After a servo motor's stator is wound, every slot must be closed toward the bore and its two neighbouring coils, up to 680 V apart at 140 °C, must be kept from touching. Measured from the shaft's axis along the teeth, which are 6.2 mm wide and 30 degrees apart, the 0.5 mm slot lining has lips whose inner faces lie at 23.3 mm beside a 2.4 mm mouth, and the coils fill 23.9 to 33 mm with a lane 2 mm wide between them. The stack is 116 mm long; beyond it the coils curve away from each other over the teeth and rise 5 to 7.4 mm, resin is then cast through the lane, and the yearly need is 36,000.

Two jobs, closing the mouth and parting the coils, fit one T-shaped section. I extrude it in PPSU, which stands 140 °C, and cut it to length.

The wings are 0.5 mm thick and lie in the 0.6 mm between the lining's lips and the coils, with 0.05 mm of play on each side. They span about 5 mm, so they overlap the 2.4 mm mouth by more than 1 mm on both sides and can't drop into the bore.

The web is also 0.5 mm thick and runs down the lane to the outer end of the coils. It leaves 0.75 mm on each side for resin to flow in.

At 128 mm the wedge stands 6 mm out of each end of the stack. By there the outer turns have curved about 2 mm away from the lane on each side, so a longer web would part little more.

The part in OpenSCAD (millimetres):

```openscad
// Slot wedge.

$fn = 96;

STACK_L = 116;
SLOTS = 12;
TOOTH_W = 6.2;
SLOT_FROM = 22.8;
LINER_T = 0.5;
// a wedge shuts each slot's mouth and parts its two coils, out into their heads
WEDGE_T = 0.5;
WEDGE_HEAD = 6;
WEDGE_PLAY = 0.05;
COIL_FROM = 23.9;
COIL_TO = 33;
SLOT_HALF = 180 / SLOTS;

// A point that is measured from the tooth beside it, in the frame of the slot that lies along x.
function from_tooth(along, across) = [
    along * cos(SLOT_HALF) + across * sin(SLOT_HALF),
    across * cos(SLOT_HALF) - along * sin(SLOT_HALF)
];

// How far across from a tooth's centre line a strip of that width begins, which runs down the middle of the slot.
function beside_middle(along, width) =
    along * tan(SLOT_HALF) - width / 2 / cos(SLOT_HALF);

// A web down the needle's lane, on two wings that lie between the liner's lips and the coils.
module wedge_section() {
    face = SLOT_FROM + LINER_T + WEDGE_PLAY;
    back = COIL_FROM - WEDGE_PLAY;
    tip = TOOTH_W / 2 + LINER_T + 0.2;
    side = [
        from_tooth(face, tip),
        from_tooth(back, tip),
        from_tooth(back, beside_middle(back, WEDGE_T)),
        from_tooth(COIL_TO, beside_middle(COIL_TO, WEDGE_T))
    ];
    polygon(concat(
        [[face / cos(SLOT_HALF), 0]],
        side,
        [for (i = [len(side) - 1 : -1 : 0]) [side[i][0], -side[i][1]]]
    ));
}

WEDGE_L = STACK_L + 2 * WEDGE_HEAD;

module slot_wedge() {
    linear_extrude(height = WEDGE_L)
        wedge_section();
}

slot_wedge();
```
